- Job: one of ten uprights that carry the welded base of a food slicing machine. 60 are needed a year.
- Heights are from the floor. Above is the underside of a box tube beam, 63.5 mm wide, at 880; it is flat over the middle 50.8 mm, between corners of 6.35 mm radius. Below is a 63.5 mm square sole plate, whose top lies at 92.2.
- A levelling foot's M20 stem comes up through the middle of the sole plate, to 135.
- Ties meet the sides at 220. Each needs a flat at least 49 mm wide. A 32 mm round standoff meets the inner side at 800.
- Load: 3.2 kN down, if an uneven floor leaves the machine on four feet, and 120 N sideways at the top as the cutting heads accelerate.
- Hosed daily at 60 °C. No water may collect inside.

Everything around the leg is welded to it and wants flat faces, so I use square box tube in 304 stainless, 63.5 mm with a 3.2 mm wall. It is sawn square at both ends to 787.8 mm, the distance from sole plate to beam, and needs no other work.

The tube matches the beam and the sole plate in width. Its flats are 50.8 mm wide between the corner radii, enough for the 49 mm ties. The foot's stem has ample room in the 57 mm bore. The beam and the sole plate close the ends once they are welded all round. At the top, two of the leg's walls stand under the beam's rounded corners; the gap there grows from 0.85 mm at the bore to 6.35 mm outside, and the weld must fill it. The foot's M20 thread still opens into the leg and isn't watertight: as the hosed leg cools, it can draw water in. So the thread must be set in sealant when the machine is levelled, and again whenever the foot is turned.

Strength is no issue: 3,200 N on 740 mm² is about 4 MPa. Sway matters more. With 120 N at the top and the foot free to tilt, the leg gives 120 × 880³/(3 × 193,000 × 441,000) = 0.3 mm, before the ties help.

The part in CadQuery (millimetres):

```python
"""Leg. Its lower end lies on z = 0, which is 92.2 above the floor."""

import cadquery as cq

WALL = 3.175  # of all box tube
TUBE_64 = 63.5
BAR_22 = 22.225
SOLE_Z, LEG_TOP = 70, 880
LEG_FOOT = SOLE_Z + BAR_22

width = TUBE_64
height = TUBE_64
length = LEG_TOP - LEG_FOOT

bore = (
    cq.Workplane("XY")
    .rect(width - 2 * WALL, height - 2 * WALL)
    .extrude(length)
    .edges("|Z")
    .fillet(WALL)
)

tube = (
    cq.Workplane("XY")
    .rect(width, height)
    .extrude(length)
    .edges("|Z")
    .fillet(2 * WALL)
    .cut(bore)
)

result = tube
```
